This housing holds the worm gear that aims a water monitor; one serves pan and one tilt, so 80 a year. Measure in mm from the spindle's axis and the worm wheel's mid-plane. The wheel is 79.5 across. A 58 × 7 bearing lies from 12 to 19 up; above it pass a 50 neck and, down to 23, screw heads within a 71 circle. A cap with an 82 spigot meets the lower face at −22, and for pan a mount the upper at 26, both with M6 screws at ±42, ±24; the tilt housing is held by its cap's screws alone. The worm's axis is 48 aside, in the mid-plane; its 28 mm bearings end at ±55, under covers with M4 screws on a 36 square. For tilt, two 6 mm stop pins stand in the upper face at 44 radius, 35° from the worm side toward the motor and 95° the other way. Peak torque is 62 N m. Spray and heat surround it.

Bearing seats must be true to each other, and most surfaces would need machining even on a casting. I therefore mill the housing from a 6061-T6 block in four set-ups.

From below, an 82 mm pocket takes the wheel and the cap's spigot, a 58 mm seat the bearing, and a 54 mm bore the neck. A recess above, 73 mm wide and 4 deep, clears the screw heads by 1 mm.

At peak torque the wheel pushes the worm along its axis with 62 / 0.0375 = 1.65 kN. The worm's bore is a plain 28 mm hole right through, so both seats are bored in one pass and lie in line. The end covers take the thrust.

The outside is 110 mm wide and rounded about the spindle, with 14 mm of wall beside the pocket. The stop pins' seats are reamed to 5.98 mm for a press fit. Every housing gets them, so one part serves both axes.

The part in build123d (millimetres):

```python
"""Swivel housing."""

import math
from build123d import *

LEFT, RIGHT = SIDES = (-1, 1)
PITCH = {3: 0.5, 4: 0.7, 5: 0.8, 6: 1, 8: 1.25, 10: 1.5, 12: 1.75, 16: 2, 20: 2.5}
BEARING_6902 = (15, 28, 7)
BEARING_61809 = (45, 58, 7)
DOWEL = (6, 20)
DOWEL_HOLE = 5.98
TILT_RANGE = (-25, 85)
OVERRUN = 2
STOP_R = 44
WORM_MODULE = 1.5
WORM_TEETH = 50
WORM_PD = 21
WORM_CENTRES = (WORM_MODULE * WORM_TEETH + WORM_PD) / 2
SWIVEL_R, SWIVEL_Z, SWIVEL_POCKET, SWIVEL_BOLTS, WORM_BOSS, WORM_BOLTS = 55, (-22, 26), 82, (84, 48), 22, 36
WHEEL_HALF = 12
HEAD_RECESS = (73, 4)
SWIVEL_THREAD = 13
WORM_THREAD = 9


def polygon(points, plane=Plane.XY):
    """A face through (u, v) corners; a third figure rounds that corner or, if negative, chamfers it."""
    flat, edges, ends = [Vector(p[:2]) for p in points], [], []
    for k, here in enumerate(flat):
        size = points[k][2] if len(points[k]) > 2 else 0
        back, on = (flat[k - 1] - here).normalized(), (flat[(k + 1) % len(flat)] - here).normalized()
        cut = size / math.tan(math.radians(back.get_angle(on)) / 2) if size > 0 else -size
        ends.append((here + back * cut, here + on * cut))
        if size:
            edges.append(Edge.make_tangent_arc(ends[k][0], -back, ends[k][1]) if size > 0 else Edge.make_line(*ends[k]))
    edges += [Edge.make_line(ends[k - 1][1], ends[k][0]) for k in range(len(flat)) if (ends[k - 1][1] - ends[k][0]).length > 1e-6]
    face = Face(Wire(edges))
    return plane * (face if face.normal_at().Z > 0 else -face)


def section(points):
    """The half section (radius, z) of a turned piece."""
    return polygon(points, Plane.XZ)


def circle_of(diameter, count, start=0, centre=(0, 0)):
    turns = [math.radians(start + 360 * k / count) for k in range(count)]
    return [(centre[0] + diameter / 2 * math.cos(a), centre[1] + diameter / 2 * math.sin(a)) for a in turns]


def at(origin, z=(0, 0, 1), x=None):
    """The place at origin whose own Z and X point so."""
    return Location(Plane(origin, x_dir=x or ((0, 1, 0) if abs(Vector(z).normalized().X) > 0.99 else (1, 0, 0)), z_dir=z))


FLIP = Rot(180, 0, 0)
DOWN = (Align.CENTER, Align.CENTER, Align.MAX)


def drill_depth(d, depth):
    """The full diameter of a tap drill goes three pitches past the thread."""
    return depth + 3 * PITCH[d]


def tapped(d, depth):
    """A blind tapped hole, down from z = 0."""
    core, floor = (d - PITCH[d]) / 2, drill_depth(d, depth)
    return Solid.revolve(section([(0, 0), (d / 2, 0), (d / 2, -depth), (core, -depth), (core, -floor), (0, -floor - core * math.tan(math.radians(20)))]), 360, Axis.Z)


RACE_D = BEARING_61809[1]
RACE_Z = WHEEL_HALF + BEARING_61809[2]
SWIVEL_OUTLINE = [(-SWIVEL_R, -WORM_CENTRES - WORM_BOSS, 2), (SWIVEL_R, -WORM_CENTRES - WORM_BOSS, 2), (SWIVEL_R, SWIVEL_R, SWIVEL_R), (-SWIVEL_R, SWIVEL_R, SWIVEL_R)]
SWIVEL_BORES = [(SWIVEL_POCKET, WHEEL_HALF - 1), (RACE_D, RACE_Z), (54, SWIVEL_Z[1])]  # diameter, and how far up it goes
STOP_LAP, PIN_SEAT = OVERRUN + math.degrees(math.asin(DOWEL[0] / STOP_R)), DOWEL[1] / 2  # a spindle's pin points to -Y
TILT_STOPS = [circle_of(2 * STOP_R, 1, -end - way * STOP_LAP - 90)[0] for way, end in zip(SIDES, TILT_RANGE)]


def pin_seat():
    """The reamed hole for a stop pin, down from z = 0."""
    r, floor = DOWEL_HOLE / 2, PIN_SEAT + 1
    return Solid.revolve(section([(0, 0), (r, 0), (r, -floor), (0, -floor - r * math.tan(math.radians(20)))]), 360, Axis.Z)


with BuildPart() as housing:
    extrude(polygon(SWIVEL_OUTLINE, Plane.XY.offset(SWIVEL_Z[0])), amount=SWIVEL_Z[1] - SWIVEL_Z[0])
    for diameter, top in SWIVEL_BORES:
        with Locations((0, 0, top)):
            Cylinder(diameter / 2, top - SWIVEL_Z[0], align=DOWN, mode=Mode.SUBTRACT)
    with Locations((0, 0, SWIVEL_Z[1])):
        Hole(HEAD_RECESS[0] / 2, HEAD_RECESS[1])
    with Locations(at((0, -WORM_CENTRES, 0), (1, 0, 0))):
        Hole(BEARING_6902[1] / 2)
    for side in SIDES:
        with Locations(at((side * SWIVEL_R, -WORM_CENTRES, 0), (side, 0, 0))):
            with GridLocations(WORM_BOLTS, WORM_BOLTS, 2, 2):
                add(tapped(4, WORM_THREAD), mode=Mode.SUBTRACT)
    with Locations(Pos(0, 0, SWIVEL_Z[1]), Pos(0, 0, SWIVEL_Z[0]) * FLIP):
        with GridLocations(*SWIVEL_BOLTS, 2, 2):
            add(tapped(6, SWIVEL_THREAD), mode=Mode.SUBTRACT)
    with Locations(*[(*p, SWIVEL_Z[1]) for p in TILT_STOPS]):
        add(pin_seat(), mode=Mode.SUBTRACT)

result = housing.part
```
